- Finger grip for a small quarter-turn valve on a laboratory manifold. Its direction also shows the valve's state from across the bench.
- It sits in a 7 mm hole straight through the valve plug's 13 mm round head, at right angles to the valve's axis, which is the datum. The hole's mouth on one side is countersunk to 7.8 mm.
- Normal torque is 0.2 N m, with 0.285 N m to leave a click and 0.4 N m as the valve lands on its stop; a careless hand may apply 2 N m, all on one end.
- Room: 40 mm to each side of the valve's axis.
- Gloved fingers, ethanol wipes and steam at 121 °C. No filtrate reaches it.
- 3,000 a year. It is fitted once and must not work loose.

A plain round bar through the head shows the valve's position and can be twisted or pushed from either end. It is turned from 6061-T6 and anodised in colour so that it stands out against a steel plug; no filtrate touches it, so steel isn't needed.

At 31 mm long it stands 9 mm out of the head on each side. A finger pushing 12.5 mm from the axis needs 0.2 / 0.0125 = 16 N. With 2 N m on one end the push is 160 N, and its 8 mm arm to the knurled seat bends the 6.9 mm wing to about 40 MPa, far below yield.

The middle 9 mm is knurled to 7.08 mm and pressed into the 7 mm hole, so no screw or glue is needed. The wings are 6.9 mm, so the leading one passes freely, and 1 mm tapers guide the knurl in. The ends are chamfered 0.8 mm for the fingers.

The model, in OpenSCAD:

```openscad
// Handle bar.

$fn = 96;

BAR_D = 7;
BAR_L = 31;
BAR_EDGE = 0.8;
BAR_SEAT = 9;
BAR_LEAD = 1;
// the knurled seat is tight in the head, the wings pass freely
BAR_PRESS = 0.08;
BAR_FREE = 0.1;

seat = (BAR_D + BAR_PRESS) / 2;
wing = (BAR_D - BAR_FREE) / 2;

module section() {
    polygon([
        [0, -BAR_L / 2],
        [wing - BAR_EDGE, -BAR_L / 2],
        [wing, -BAR_L / 2 + BAR_EDGE],
        [wing, -BAR_SEAT / 2 - BAR_LEAD],
        [seat, -BAR_SEAT / 2],
        [seat, BAR_SEAT / 2],
        [wing, BAR_SEAT / 2 + BAR_LEAD],
        [wing, BAR_L / 2 - BAR_EDGE],
        [wing - BAR_EDGE, BAR_L / 2],
        [0, BAR_L / 2]
    ]);
}

module bar() {
    rotate_extrude() section();
}

bar();
```
